We need 4,000 a year of the piece that carries a fan wheel on its motor's rotor. The rotor is a drawn steel cup, 156 mm outside, which passes through the wheel's backplate.

Heights run along the axis from the backplate's air side, positive towards the drive. The backplate fills 0 to 2 mm. It has a 166 mm bore and six 6.6 mm holes on a 190 mm circle, at 0, 60, 120, 180, 240 and 295°. M6 × 10 screws enter from the air side through 1.6 mm washers.

The wheel weighs 2.8 kg and turns at 1,250 rpm with 5.3 N·m. Air pulls it towards the inlet with about 50 N, and its weight adds 27 N when the inlet is below. It must come off and go back without new balancing: all rotating parts together may have 317 g·mm of unbalance.

Outside the cup, stationary parts begin at 29 mm. Expect condensation and -20 to 60 °C.

Centring decides this part, because a refitted wheel must keep its balance. A 165.94 mm register enters the 166 mm bore. Refitting can shift the wheel by the whole play: 0.06 mm × 2,800 g = 168 g·mm, which leaves 149 of the 317 for the first balance. The tapped hole at 295° follows the backplate, so the wheel fits one way only.

The ring is laser cut from 10 mm mild steel S235, which welds readily to the steel cup. Its bore leaves 0.2 mm round the cup. Register and seat are turned after welding, so that heat distortion is cut away and they run true with the shaft.

Turning leaves a register 2 mm long, as deep as the backplate, and 8 mm of steel behind the seat. The screws reach 10 − 1.6 − 2 = 6.4 mm into it, more than their own diameter. An outside of 210 mm leaves 7 mm of steel beyond the threads. A 0.3 mm chamfer leads the wheel on, and black paint protects against condensation. Register, seat and threads are masked, because a usual coat of 0.04 mm would add 0.08 mm to the register's diameter, more than its 0.06 mm of play. They get a thin film of rust-preventive oil instead, renewed whenever the wheel is off.

The model, in FreeCAD:

```python
"""Rotor flange."""

from math import cos, radians, sin

import FreeCAD as App
import Part
from FreeCAD import Vector

SHEET = 2
EDGE_BREAK = 0.3  # chamfer on the outer edges; the bore's edges stay sharp
WHEEL_SCREW_R, WHEEL_SCREW_ANGLES = 95, (0, 60, 120, 180, 240, 295)  # one is set off, so that the balanced wheel fits one way only
REGISTER_D = 165.94
CUP_R = 78
WELD_PLAY = 0.2
ROTOR_FLANGE_R, ROTOR_FLANGE_T = 105, 10


def polar(r, angle):
    return r * cos(radians(angle)), r * sin(radians(angle))


def turned(*corners):
    """A body of revolution from corners (r, z)."""
    points = [Vector(r, 0, z) for r, z in corners]
    face = Part.Face(Part.makePolygon(points + points[:1]))
    return face.revolve(Vector(0, 0, 0), Vector(0, 0, 1), 360)


WHEEL_HOLES = [polar(WHEEL_SCREW_R, angle) for angle in WHEEL_SCREW_ANGLES]

bore, register = CUP_R + WELD_PLAY, REGISTER_D / 2
flange = turned(
    (bore, 0),
    (register - EDGE_BREAK, 0),
    (register, EDGE_BREAK),
    (register, SHEET),
    (ROTOR_FLANGE_R - EDGE_BREAK, SHEET),
    (ROTOR_FLANGE_R, SHEET + EDGE_BREAK),
    (ROTOR_FLANGE_R, ROTOR_FLANGE_T - EDGE_BREAK),
    (ROTOR_FLANGE_R - EDGE_BREAK, ROTOR_FLANGE_T),
    (bore, ROTOR_FLANGE_T),
)
holes = [Part.makeCylinder(6 / 2, ROTOR_FLANGE_T + 2, Vector(x, y, -1)) for x, y in WHEEL_HOLES]  # M6
flange = flange.cut(holes)

result = flange
Part.show(result)
```
